This is the last piece of padding at the elbow end of a rigid forearm splint. It spreads the splint's pressure on skin that is worn against it for hours, dry. x runs from wrist to elbow, y toward the thumb, z up.

The splint's inner face is a rounded oval: at x = 167, y from -62 to 20, widest at z = 40 and with its top at z = 78; at x = 197, y from -63.5 to 21, widest at z = 38 and with its top at z = 79. The main forearm padding ends at x = 167. The splint's rear rim runs slantwise: it lies near x = 197 or farther back only where y is below -17, reaches back to 214 near y = -45, and comes forward to 167 at the thumb's side. Its lower edge lies at z = 25 as far as x = 184, then rises to z = 44 at x = 203 and stays there. The arm leaves 2 mm to the splint. 100 a year.

Felt follows a double-curved face without folds when it is stretched over a form of the arm, and it is soft at its cut edges. At 100 a year, trimming by hand is acceptable.

The pad is 2 mm thick, which fills the space between splint and arm, and lies against the splint right up to the splint's edges for gluing. It starts at x = 167.3, leaving 0.3 mm to the forearm padding so that the two don't push each other up, and runs on to x = 215, 1 mm past the rim's farthest point.

Toward the thumb it reaches y = 8, where the splint's slanted rim has come forward nearly to the pad's front end. The lower edge lies at z = 24, 1 mm below the splint's own edge as far as x = 184, and farther below it behind that, where the splint's edge rises. Keeping this piece separate lets the main padding end square.

A pad that ended at x = 197, y = -17 and z = 46 would need no trimming, but it would leave hard shell bare behind x = 197, up to 17 mm of it near y = -45, in a wedge between y = -17 and about 8, and below z = 46, up to 21 mm of it above the splint's lower edge. The shell is only 2 mm off the skin there, so its rim and lower edge could press in when the felt settles or the elbow bends. So the pad is made with felt to spare, as the model shows it, and is trimmed by hand along the rim and the lower edge once it is glued in.

The model, in build123d:

```python
"""Elbow pad."""

import math
from bisect import bisect
from functools import cache
from itertools import accumulate
from build123d import *

HAND = [(-86, -58, 36, 41, 79, 2.8, 7), (-62, -61, 38, 39, 82, 2.8, 9), (-48, -59, 33, 38, 84, 2.8, 12), (-30, -55, 30, 35, 85.5, 2.7, 14),
        (-14, -54, 25, 32, 84.8, 2.6, 11.5), (2, -56, 19, 28, 82, 2.4, 8.5), (22, -57.5, 14, 25, 79.2, 2.3, 6.8)]
FOREARM = [(20, -58, 15, 24, 80, 2.3, 6.5), (224, -68, 26, -10.5, 83, 2.3, 3)]
SPLINT_WALL, PAD_T, PAD_GLUE = 3.2, 2, 0.02
LINER = {"hand": (HAND, (-48.5, 19.5), 40, 61), "forearm": (FOREARM, (22.5, 167), 40, 46), "elbow": (FOREARM, (167.3, 215), 8, 24)}  # rows, ends, y of the thumb's side, lower edge; the elbow's length overhangs the splint's rim and lower edge, and is trimmed there once glued


def section(x, y0, y1, z0, z1, n):
    """The outline across X at x, y0 to y1 wide and z0 to z1 high. n: 2 an ellipse, 3 full, 6 nearly square."""
    y, z, edges = (y0 + y1) / 2, (z0 + z1) / 2, []
    for high in (z1 - z, z0 - z):
        turns = [k * math.pi / 200 for k in range(201)]
        fine = [Vector(x, y + (y1 - y) * math.copysign(abs(math.cos(t)) ** (2 / n), math.cos(t)), z + high * round(math.sin(t), 9) ** (2 / n)) for t in turns]
        run = [0, *accumulate((b - a).length for a, b in zip(fine, fine[1:]))]
        spots = [(bisect(run, s := run[-1] * k / 8) - 1, s) for k in range(1, 8)]
        points = [fine[0], *(fine[i] + (fine[i + 1] - fine[i]) * ((s - run[i]) / (run[i + 1] - run[i])) for i, s in spots), fine[-1]]
        ways = [Vector(0, 0, way * high).normalized() * (run[-1] / 8) for way in (1, -1)]
        edges.append(Edge.make_spline(points, ways, parameters=list(range(9)), scale=False))
    return Wire(edges)


def hermite(t, h, a, b, p, q):
    """The cubic from a with slope p to b with slope q, over a step h."""
    return (1 + 2 * t) * (1 - t) ** 2 * a + t * (1 - t) ** 2 * h * p + t * t * (3 - 2 * t) * b + t * t * (t - 1) * h * q


def even(rows, count):
    """Rows at even steps, on curves that pass through the given ones and never overshoot them."""
    steps = [math.hypot(b[0] - a[0], max(abs(v - u) for u, v in zip(a[1:5], b[1:5]))) for a, b in zip(rows, rows[1:])]
    rates = [[(v - u) / h for u, v in zip(a, b)] for a, b, h in zip(rows, rows[1:], steps)]
    slopes = [rates[0], *([2 * p * q / (p + q) if p * q > 0 else 0 for p, q in zip(a, b)] for a, b in zip(rates, rates[1:])), rates[-1]]
    out = []
    for i in range(count):
        s, k = i * sum(steps) / (count - 1), 0
        while k < len(steps) - 1 and s > steps[k]:
            s, k = s - steps[k], k + 1
        t, h = s / steps[k], steps[k]
        out.append([hermite(t, h, *column) for column in zip(rows[k], rows[k + 1], slopes[k], slopes[k + 1])])
    return out


def block(x0, x1, y0, y1, z0, z1):
    return Solid.make_box(abs(x1 - x0), abs(y1 - y0), abs(z1 - z0), Plane((min(x0, x1), min(y0, y1), min(z0, z1))))


def cut(*shapes):
    add(list(shapes), mode=Mode.SUBTRACT)


def arm_row(x):
    a, b = FOREARM
    return [u + (v - u) * (x - a[0]) / (b[0] - a[0]) for u, v in zip(a, b)]


def limb(rows, inside=None, grow=0, past=0):
    """The splint's outer shape through the rows, or with inside the room within its wall and that much more."""
    rows = even(rows, 16) if len(rows) > 2 else [arm_row(rows[0][0] - past), arm_row(rows[1][0] + past)]
    wires = []
    for x, y0, y1, z0, z1, n, back in rows:
        side, back = (-grow, -grow) if inside is None else (SPLINT_WALL + inside, back + inside)
        wires.append(section(x, y0 + side, y1 - side, z0 + side, z1 - back, n))
    return Solid.make_loft(wires)


def liner(length):
    """One length of the padding between splint and skin."""
    rows, ends, side, low = LINER[length]
    with BuildPart() as pad:
        add(limb(rows, PAD_GLUE))
        cut(limb(rows, PAD_T + PAD_GLUE, past=1))
        add(block(*ends, -80, side, low, 100), mode=Mode.INTERSECT)
    return pad.part


@cache
def make_elbow_pad():
    return liner("elbow")


result = make_elbow_pad()
```
